Background: a cross tie is screwed behind two mast rails, and another pair of rails slides past in front of it. Their rear faces are level with the outer pair's, so the tie has to be held off.

Requirements, with z from the floor:
1. Keep the tie 4 mm behind the rail's rear flange.
2. Let two M8 screws through, at z 75 and 105, centred 24 from the rail's outer face.
3. Stay on the flange, which is 40 wide and starts at z 60, and under the tie, which ends at z 120.
4. Carry only the screws' clamping force.
5. Come off and go back when the mast is serviced, in a dry hall.
6. 240 a year.

The piece is loaded only in compression, so mild steel S235 does. I laser-cut it from 4 mm sheet, and the sheet's thickness is the clearance; nothing needs machining.

It is 30 wide and 60 high. That covers the flange from z 60 to 120, so the tie lies flat over its full height and can't rock on the screws. In width it stays inside the 40 mm flange by 1 mm at the inner edge and 9 at the outer.

Both screws pass through 9 mm holes, so one packer holds itself in place and can't turn. The part is loose and gets handled in service, so it is zinc-plated, which adds next to nothing to the 4 mm.

CAD program (build123d, mm):

```python
"""Tie packer. Holds the low tie clear of the inner rails, which pass in front of it."""

import math
from build123d import *

UP = (0, 0, 1)
FORE = (0, -1, 0)
UNDER = (Align.CENTER, Align.CENTER, Align.MAX)
CLEAR = {3: 3.4, 4: 4.5, 5: 5.5, 6: 6.6, 8: 9, 10: 11, 12: 13.5, 16: 17.5}
RAIL_D = 90
RAIL_Z = 60
LOW_TIE_GAP = 4
LOW_TIE_TOP = 120
LOW_TIE_SCREW_Z = (75, 105)


def at(point, way=UP):
    """A place whose z axis looks along way."""
    return Location(Plane(origin=point, z_dir=way))


def rectangle(u0, u1, v0, v1, r=0):
    return [(u0, v0, r), (u1, v0, r), (u1, v1, r), (u0, v1, r)]


def course(corners, closed=True):
    """Lines and arcs through corners (u, v) or (u, v, radius)."""
    points, count, stations = [Vector(c[0], c[1]) for c in corners], len(corners), []
    for k, (p, c) in enumerate(zip(points, corners)):
        if len(c) < 3 or not c[2]:
            stations.append((p,))
            continue
        a, b = (points[k - 1] - p).normalized(), (points[(k + 1) % count] - p).normalized()
        half = math.acos(a.dot(b)) / 2
        leg = c[2] / math.tan(half)
        stations.append((p + a * leg, p + (a + b).normalized() * (c[2] / math.sin(half) - c[2]), p + b * leg))
    edges = []
    for here, following in zip(stations, stations[1:] + stations[:closed]):
        if len(here) == 3:
            edges.append(Edge.make_three_point_arc(*here))
        if (following[0] - here[-1]).length > 1e-6:
            edges.append(Edge.make_line(here[-1], following[0]))
    return edges


def profile(corners, plane=Plane.XY):
    """The face inside the corners, looking along the plane's normal."""
    face = Face(Wire(course(corners)))
    return plane * (face if face.normal_at().Z > 0 else -face)


def across(y):
    """The plane of x and z at y; it looks forward."""
    return Plane.XZ.offset(-y)


def holes(spots, way, d, depth):
    """Plain holes into a face that looks along way."""
    with Locations(*[at(p, way) for p in spots]):
        Cylinder(d / 2, depth, align=UNDER, mode=Mode.SUBTRACT)


with BuildPart() as packer:
    extrude(profile(rectangle(-15, 15, RAIL_Z, LOW_TIE_TOP, 3), across(RAIL_D + LOW_TIE_GAP)), amount=LOW_TIE_GAP)
    holes([(0, RAIL_D, z) for z in LOW_TIE_SCREW_Z], FORE, CLEAR[8], LOW_TIE_GAP)

result = packer.part
```
